A toy robot's shoulder gearbox needs an output piece that lets go when a child forces the arm. It must carry 0.14 N m both ways, slip below 0.4 N m, and survive slipping often.

Datum: underside of the acetal output gear, z = 0. The gear has a 12.2 mm bore up to z = 2.5 and above that a 20.1 mm pocket; the floor of the pocket will be cut to match your piece. A spring, 15 mm outside and 12.6 inside, pushes the gear toward +z with 27 N from a cap at z = -10. You carry the cap: it takes a stem of up to 6.6 mm and a 2.6 × 10 screw through its 2 mm floor.

The gearbox cover has a 12.2 mm bore from z = 4.65 to 7.3. Through it comes the arm's shaft, an 8 mm hexagon whose tip reaches z = 0.1. Greased, indoors; 200,000 a year.

The gear itself slides and slips, so no sliding key carries torque. It sits on a 12 mm hub under a 19 mm disc, 2 mm thick, and the spring presses it on to eight radial ridges.

The ridges' slope sets most of the torque. At 30° and a mean radius of 8 mm, friction of 0.3 gives 27 × 0.008 × tan 47° = 0.23 N m. With grease at 0.15 it is 0.17 N m. The spring turns with the cap and rubs on the gear at a mean radius of 6.9 mm, which adds 27 × 0.0069 × 0.3 = 0.06 N m, or 0.03 with grease. That makes 0.29 and 0.20 N m in all. Both lie between 0.14 and 0.4, but the real figure needs a test. The ridges are 0.6 mm high, so the gear moves that far at each click and stays on its hub, which reaches 1.7 mm below it.

Nylon is tough and wears well against the acetal gear. The piece is moulded along its axis.

From above, a hexagonal socket 7.4 mm deep takes the shaft. The hub round it runs in the cover. Below, a 6.5 mm stem carries the cap, with a screw pilot that ends 1.3 mm short of the socket.

The part in CadQuery (millimetres):

```python
"""Clutch disc. The gearbox's output: it takes the shoulder shaft's hexagon, and its stem carries the spring's cap.
The output gear's underside, z = 0 in the brief, lies at z = 6.9 here."""

import math
import cadquery as cq

DRAFT = 1
PIN_DRAFT = 0.6
SCREW_PILOT = 2.05
LEAD_IN = 0.4  # at the mouth of the hexagonal socket
BOX_INSET = 40
BOX_HIGH = 14.2
OUTPUT_UNDER, OUTPUT_FACE, OUTPUT_HUB, OUTPUT_HUB_UNDER = 6.9, 4.5, 12, 5.2
CLUTCH_D = 19
CLUTCH_FACE = 9.4
CLUTCH_STEM = 6.5
CLUTCH_TEETH, CLUTCH_TOOTH, CLUTCH_FLANK, CLUTCH_RIDGE = 8, 0.6, 30, (6.8, 9.2)  # number, height, slope in degrees, inner and outer radius
CLUTCH_SPRING = {"wire": 1.2, "outer": 15, "active_coils": 3, "free_length": 20, "fitted_length": 10}
CLUTCH_SEAT = OUTPUT_UNDER - CLUTCH_SPRING["fitted_length"]
SHAFT_START = -33
DRIVE_HEX = 8


def drawn(length, draft):
    """How far a wall leans over its length."""
    return length * math.tan(math.radians(draft))


def turned(points):
    """A solid of revolution from (radius, place along the axis) points."""
    return cq.Workplane("XZ").polyline(points).close().revolve(360, (0, 0), (0, 1))


def pilot(mouth, floor, d=SCREW_PILOT):
    """The cored hole that a screw cuts its thread in, with a lead-in."""
    r = d / 2
    end = r - drawn(floor - mouth, PIN_DRAFT)
    return turned([(0, mouth - 0.1), (r + 0.4, mouth - 0.1), (r, mouth + 0.3), (end, floor), (0, floor)])


def hexagon(flats, z0, z1, draft):
    """A hexagonal prism, true to size at z0 and widening toward z1."""
    across = 2 / math.sqrt(3)
    return (
        cq.Workplane("XY", origin=(0, 0, z0))
        .polygon(6, flats * across)
        .workplane(offset=z1 - z0)
        .polygon(6, (flats + 2 * drawn(z1 - z0, draft)) * across)
        .loft(ruled=True)
    )


def clutch_tooth():
    """A radial ridge under the clutch's face."""
    inner, outer = CLUTCH_RIDGE
    top, tip = CLUTCH_FACE + 0.3, CLUTCH_FACE - CLUTCH_TOOTH
    wide = 0.3 + (CLUTCH_TOOTH + 0.3) / math.tan(math.radians(CLUTCH_FLANK))

    def section(x, lean):
        return cq.Wire.makePolygon(
            [cq.Vector(x, -wide, top), cq.Vector(x + lean, -0.3, tip), cq.Vector(x + lean, 0.3, tip), cq.Vector(x, wide, top)],
            close=True,
        )

    return cq.Workplane(obj=cq.Solid.makeLoft([section(inner, 0.1), section(outer, -0.1)], True))


top, floor = OUTPUT_UNDER + OUTPUT_FACE, SHAFT_START + BOX_INSET - 0.2

# stem, lower hub, disc and upper hub
clutch = turned([
    (0, CLUTCH_SEAT),
    (CLUTCH_STEM / 2, CLUTCH_SEAT),
    (CLUTCH_STEM / 2 + drawn(OUTPUT_HUB_UNDER - CLUTCH_SEAT, PIN_DRAFT), OUTPUT_HUB_UNDER),
    (OUTPUT_HUB / 2 - drawn(CLUTCH_FACE - OUTPUT_HUB_UNDER, PIN_DRAFT), OUTPUT_HUB_UNDER),
    (OUTPUT_HUB / 2, CLUTCH_FACE),
    (CLUTCH_D / 2, CLUTCH_FACE),
    (CLUTCH_D / 2 - drawn(top - CLUTCH_FACE, DRAFT), top),
    (OUTPUT_HUB / 2, top),
    (OUTPUT_HUB / 2 - drawn(BOX_HIGH - top, PIN_DRAFT), BOX_HIGH),
    (0, BOX_HIGH),
])

tooth = clutch_tooth()
for k in range(CLUTCH_TEETH):
    clutch = clutch.union(tooth.rotate((0, 0, 0), (0, 0, 1), 360 * k / CLUTCH_TEETH))

# hexagonal socket with its lead-in, and the screw's hole in the stem
clutch = (
    clutch
    .cut(hexagon(DRIVE_HEX - 2 * 0.03, floor, BOX_HIGH, PIN_DRAFT))
    .cut(hexagon(DRIVE_HEX + 0.1, BOX_HIGH - LEAD_IN, BOX_HIGH, 45))
    .cut(pilot(CLUTCH_SEAT, floor - 1.3))
)

result = clutch
```
